Two end stops on a robot's sliding shaft need something soft between a steel collar and an aluminium seat.
- Seat: a round recess, 38 mm across and 1 mm deep, one facing up and one facing down. The part must stay in it upside down.
- Well: the seat that faces down lies at the bottom of a round well, 46 mm across and 6 mm deep. The collar follows the part into it.
- Shaft: 20 mm, passes through the middle, slides and turns, and must not be touched.
- Collar: 44 mm outside, flat face.
- Blow: 4.7 kg at 1.1 m/s is 2.8 J; the turning nut and motor bring it to about 8 J. This happens only after a fault.
- Height above the seat's rim: 10 mm at most.
- Traces of oil and grease from the shaft.
- 2,000 a year, two in each arm.

Oil on the shaft rules out natural rubber, so this is NBR. A flat ring can be cut from 10 mm sheet, and a mould would gain nothing. It is cut by water jet, because a die would dish so narrow a wall.

The outside is 38 mm to fill the recess, which centres the ring while the glue sets. The hole is 28 mm and leaves 4 mm round the shaft as long as the ring is not squeezed.

Of the 10 mm, 1 mm sits in the recess and 9 mm stands free to be squeezed. The ring has 518 mm² of face. If it gives 3.5 mm, 8 J means a mean force of 2.3 kN, or about 4.4 MPa on the rubber. That is a hard squeeze, acceptable for a rare fault, but the hardness and the rebound have to be settled by test. The collar is wider than the ring, so it presses on the whole face.

The hole and the thickness are set by the lower ring, which needs room in its well to give 3.5 mm. Rubber keeps its volume. With a 22 mm hole and 8 mm sheet, the free part would need 1508 mm² at half its height, and the well has only 1348 mm² round the shaft. The ring would jam after about 3.1 mm and press on the shaft, which must not be touched. With the 28 mm hole and 10 mm sheet it needs 848 mm² when squeezed by 3.5 mm. If it bulges evenly on both sides, that takes 1.6 mm a side on average, of the 4 mm there is. The test for hardness must also show that the squeezed ring stays off the shaft.

The model, in OpenSCAD:

```openscad
// Stroke buffer.

$fn = 96;

buffer_bore = 28; // the squeezed ring bulges inward, and must stay off the 20 mm shaft
buffer_d = 38;
buffer_t = 10;
eps = 0.01;

difference() {
    cylinder(d = buffer_d, h = buffer_t);
    translate([0, 0, -eps])
        cylinder(d = buffer_bore, h = buffer_t + 2 * eps);
}
```
